Design the pinion for a servo motor that runs at up to 22,300 rpm and stalls at 9.8 mN m. The motor's plain 1.5 mm shaft stands 4 mm out of its face, beyond a boss 1.1 mm high; the pinion drives a wheel of 50 teeth, module 0.3, 20° and profile shift -0.4, which lies 2.9 to 3.9 mm above the motor's face on an axis 9 mm away, for a 5:1 reduction. It turns in a greased pocket 4.3 mm across that ends 4.2 mm above the face, and 50,000 are made a year.

Five to one against 50 teeth means 10 teeth. A shift of +0.4 thickens their roots and keeps the 9 mm centres. The tips are 3.81 mm across, about 0.25 mm clear of the pocket all round.

A plain shaft leaves a press fit as the simplest drive. The bore is 1.48 mm, 0.02 mm tight, and the wall under the teeth is only 0.5 mm. That fit stretches the bore by about 1.3%, well past the elastic limit. Hardened steel could crack there, so the 16MnCr5 stays soft and yields. Tooth load is low enough for that: 9.8 mN m / 1.5 mm is under 7 N.

The pinion is 2.2 mm long, although the wheel's face is only 1 mm. The extra length gives the press fit its grip. It is turned, reamed and hobbed.

CAD program (CadQuery, mm):

```python
"""Motor pinion. z = 0 is its lower end, 1.8 mm above the motor's face; its upper end is flush with the shaft's."""

import math
import cadquery as cq


class Teeth:
    def __init__(self, module, count, shift, thinned=0.02, topped=0, angle=20):
        self.module = module
        self.count = count
        self.shift = shift
        self.thinned = thinned
        self.topped = topped
        self.angle = angle


SHIFT = 0.4
MOTOR_PINION = Teeth(0.3, 10, SHIFT, topped=0.05)
MOTOR_PINION_FACE = 2.2
MOTOR_SHAFT_D = 1.5
MOTOR_PRESS = 0.02


def polar(radius, angle):
    return radius * math.cos(angle), radius * math.sin(angle)


def tip_d(teeth):
    return teeth.module * (teeth.count + 2 + 2 * (teeth.shift - teeth.topped))


def root_d(teeth):
    return teeth.module * (teeth.count - 2.5 + 2 * teeth.shift)


def base_r(teeth):
    return teeth.module * teeth.count / 2 * math.cos(math.radians(teeth.angle))


def half_tooth(teeth, radius):
    """Half the angle that a tooth takes at this radius."""
    pressure, here = math.radians(teeth.angle), math.acos(min(base_r(teeth) / radius, 1))
    thick = math.pi / 2 + 2 * teeth.shift * math.tan(pressure) - teeth.thinned / teeth.module
    return thick / teeth.count + math.tan(pressure) - pressure - math.tan(here) + here


def toothed(teeth):
    """Outline of an involute gear with a tooth on +x."""
    root, tip, pitch = root_d(teeth) / 2, tip_d(teeth) / 2, 2 * math.pi / teeth.count
    foot, toe = max(root + 0.45 * teeth.module, base_r(teeth)), 0.25 * teeth.module / root
    waist = half_tooth(teeth, foot)
    rounded_root = [(root, waist + toe), (0.7 * root + 0.3 * foot, waist + 0.35 * toe), (foot, waist)]
    flank = [(r, half_tooth(teeth, r)) for r in (foot, 0.55 * foot + 0.45 * tip, tip)]
    land = [(tip, side * half_tooth(teeth, tip)) for side in (-1, 0, 1)]
    gap = [(root, waist + toe), (root, pitch / 2), (root, pitch - waist - toe)]
    # over the land, down to the root, across the gap and up the next tooth
    rising = [[(r, pitch - a) for r, a in arc] for arc in (rounded_root, flank)]
    arcs = [land, flank[::-1], rounded_root[::-1], gap, *rising]
    outline = cq.Workplane("XY").moveTo(*polar(*land[0]))
    for k in range(teeth.count):
        for _, middle, end in arcs:
            outline = outline.threePointArc(
                polar(middle[0], k * pitch + middle[1]), polar(end[0], k * pitch + end[1])
            )
    return outline.close()


bore = cq.Workplane("XY").circle((MOTOR_SHAFT_D - MOTOR_PRESS) / 2).extrude(MOTOR_PINION_FACE)
result = toothed(MOTOR_PINION).extrude(MOTOR_PINION_FACE).cut(bore)
```
